- Job: it holds down the spring of a slipping clutch in a toy's camera lift.
- Datum: the shoulder, Ø5.8 outside, on the clutch's acetal hub, z along the hub's axis.
- Hub: beyond the shoulder a seat of Ø4.6, 3 mm long, narrowing by 0.06. Then a Ø4 spigot runs on into a bearing.
- The bearing's face stands at z 3.2 and must not be rubbed.
- Spring: Ø7.6 outside, 0.6 wire. It pushes on the collar at z 0 with 3 N, for life.
- A gear's teeth pass 7 mm from the axis.
- The collar turns with the hub.
- 50,000 a year; assembled with a hand press.

The spring's length sets the torque at which the clutch slips, so the collar's place must not depend on the assembler. It is pressed on until it meets the shoulder.

I make it a plain ring of acetal, 3 mm long, which fills the seat and leaves 0.2 mm to the bearing's face. The bore is 0.08 mm smaller than the seat and narrows with it, so it grips along the 2.6 mm behind the chamfer. A chamfer of 0.4 mm at the mouth starts it straight. The grip must outlast the spring by itself: a ring that crept 0.2 mm would turn against the bearing's face and rub it. After years under load I count on a modulus of only 700 MPa for acetal, and on a factor of 2.9 for the give of the ring and of the hub, which is cored Ø1.8. The pressure is then 0.08 / 4.6 × 700 / 2.9 = 4.2 MPa. Over π × 4.6 × 2.6 = 38 mm², with a friction of 0.15, less 0.01 because the seat narrows the way the spring pushes, that holds 22 N against the spring's 3 N.

An outside diameter of 10 mm covers the whole coil, leaves a thick wall against the press fit, and stays 2 mm clear of the passing gear. The ring has no undercut, so it needs only a two-part mould.

CAD program (OpenSCAD, mm):

```openscad
// Clutch collar, drawn at its place in the clutch: the hub's shoulder, z 0 in the brief, lies at z = 16.1 here.

$fn = 96;

PIN_DRAFT = 0.55;
LEAD_IN = 0.4;
GRIP = 0.08;
CLUTCH_STACK = [-3, 2.2, 4.4, 6.1, 9.1, 16.1, 19.1, 23.4];  // pinion, journal, flange, wheel, spring, collar, spigot
COLLAR_SEAT = 4.6;
eps = 0.01;

function lean(height, angle = PIN_DRAFT) = height * tan(angle);

// A cored hole, d across at its mouth.
module bore(height, d) {
    translate([0, 0, -eps])
        cylinder(h = height + 2 * eps, r1 = d / 2 + lean(eps), r2 = d / 2 - lean(height + eps));
}

// The chamfer at the mouth of a hole, d across, that runs toward floor.
module lead_in(d) {
    translate([0, 0, -eps])
        cylinder(h = LEAD_IN + 0.1 + eps, r1 = d / 2 + LEAD_IN + eps, r2 = d / 2 - 0.1);
}

module collar() {
    height = CLUTCH_STACK[6] - CLUTCH_STACK[5];
    translate([0, 0, CLUTCH_STACK[5]])
        difference() {
            cylinder(h = height, r = 5);
            bore(height, COLLAR_SEAT - GRIP);
            lead_in(COLLAR_SEAT - GRIP);
        }
}

collar();
```
